- Carries three servomotors on the rear of a gear case and closes the case, which holds oil.
- Datum: the central gear axis; x and y in mm, seen from behind.
- Motors at (±78, −45) and (0, 90): 124 mm square flange, 110 mm pilot, four M8 screws on a 130 mm circle, 8.5 kg, 27 N m peak.
- Each motor comes out with its pinion, up to 86 mm across. Pinions mesh at 90 mm centres.
- Gear case: flat face with M8 threads at (±39, −107), (±112, 20) and (±73, 87), and two 8 mm locating pins at (0, −110) and (−95, 55).
- A gasket lies between.
- Oil is filled from this side.
- 400 are needed yearly.

Gear mesh depends on where the motors sit, so all pilots and pin holes are milled or reamed from one side of one plate. Aluminium 6061-T6 is light and quick to mill.

- Each motor has a 110 mm seat, 5 mm deep, round a 92 mm opening. The largest pinion passes with 3 mm to spare all round.
- Thickness is 25 mm. The motor threads are 16 mm deep and blind, and their drill points stop about 5 mm short of the oil.
- The six case screws are sunk 9 mm, because four of their heads lie partly under motor flanges.
- Two holes of 8 mm take the pins, which set the plate's place; the screws only clamp.
- Two M12×1.5 threads take oil plugs.

The part in CadQuery (millimetres):

```python
"""Motor plate. The central gear axis is X, and the rear face lies at X = -145. The brief's x is Y here, and its y is -Z."""

import math
import cadquery as cq

LEAD = 0.8  # lead-in chamfer of seats and spigots


def polar(r, angle, about=(0, 0)):
    return about[0] + r * math.cos(math.radians(angle)), about[1] + r * math.sin(math.radians(angle))


def ring(d, count, about=(0, 0)):
    """A bolt circle; it straddles the X axis."""
    return [polar(d / 2, (k + 0.5) * 360 / count, about) for k in range(count)]


def lobes(plane, circles):
    """Tangents and arcs, anticlockwise round circles (x, y, r)."""
    spans = []
    for (x, y, r), (u, v, s) in zip(circles, circles[1:] + circles[:1]):
        out = math.degrees(math.atan2(v - y, u - x) - math.acos((r - s) / math.hypot(u - x, v - y)))
        spans.append((polar(r, out, (x, y)), polar(s, out, (u, v))))
    sketch = cq.Workplane(plane).moveTo(*spans[0][0])
    for (_, b), (c, _) in zip(spans, spans[1:] + spans[:1]):
        sketch = sketch.lineTo(*b).tangentArcPoint(c, relative=False)
    return sketch.close()


def tapped(d, pitch, depth):
    """The cutter of a tapped hole: thread, tap drill and 140 degree drill point."""
    r, core, deep = d / 2, (d - pitch) / 2, depth + 2 * pitch
    point = core * math.tan(math.radians(20))
    return (
        cq.Workplane("XZ")
        .polyline([(0, -deep - point), (core, -deep), (core, -depth), (r, -depth), (r, 0), (0, 0)])
        .close()
        .revolve(360, (0, 0), (0, 1))
        .val()
    )


MOTOR_PILOT = 110
MOTOR_CIRCLE = 130
WRIST_MODULE = 2
PAIR_TEETH = 90
WRIST_CENTRES = WRIST_MODULE * PAIR_TEETH / 2
CASE_LONG = 120
PLATE_T = 25
PINION_WAY = 92
WRIST_MOTORS_AT = [polar(WRIST_CENTRES, -angle) for angle in (30, 150, 270)]  # on the plate's face
CASE_BOLTS = [polar(114, -angle - aside) for angle in (90, 210, 330) for aside in (-20, 20)]
DOWEL_ANGLES = (-90, -210)  # a round dowel and a diamond pin
CASE_DOWELS = [polar(110, angle) for angle in DOWEL_ANGLES]
PLATE_FACE = cq.Plane((-CASE_LONG - PLATE_T, 0, 0), (0, 1, 0), (-1, 0, 0))
PLATE_OUTLINE = [(-128, -96, 22), (128, -96, 22), (126, 20, 24), (100, 84, 24), (52, 134, 24), (-52, 134, 24), (-100, 84, 24), (-126, 20, 24)]
PLATE_PLUGS = [(-72, 38), (72, 38)]  # for M12x1.5 taper plugs, DIN 906
MOTOR_BOLTS = [bolt for motor in WRIST_MOTORS_AT for bolt in ring(MOTOR_CIRCLE, 4, motor)]
MOTOR_TAP = tapped(8, 1.25, 16)

# plate with the motor seats
plate = (
    lobes(PLATE_FACE, PLATE_OUTLINE)
    .extrude(-PLATE_T)
    .pushPoints(WRIST_MOTORS_AT)
    .cboreHole(PINION_WAY, MOTOR_PILOT, 5)
    .faces("<X")
    .edges(cq.selectors.RadiusNthSelector(-1))
    .chamfer(LEAD)
)

# case bolts, oil plugs, dowels and motor bolts
result = (
    plate
    .pushPoints(CASE_BOLTS)
    .cboreHole(9, 15, 9)
    .pushPoints(PLATE_PLUGS)
    .hole(12)
    .pushPoints(CASE_DOWELS)
    .hole(8)
    .pushPoints(MOTOR_BOLTS)
    .eachpoint(lambda place: MOTOR_TAP.moved(place), useLocalCoordinates=True, combine="cut")
)
```
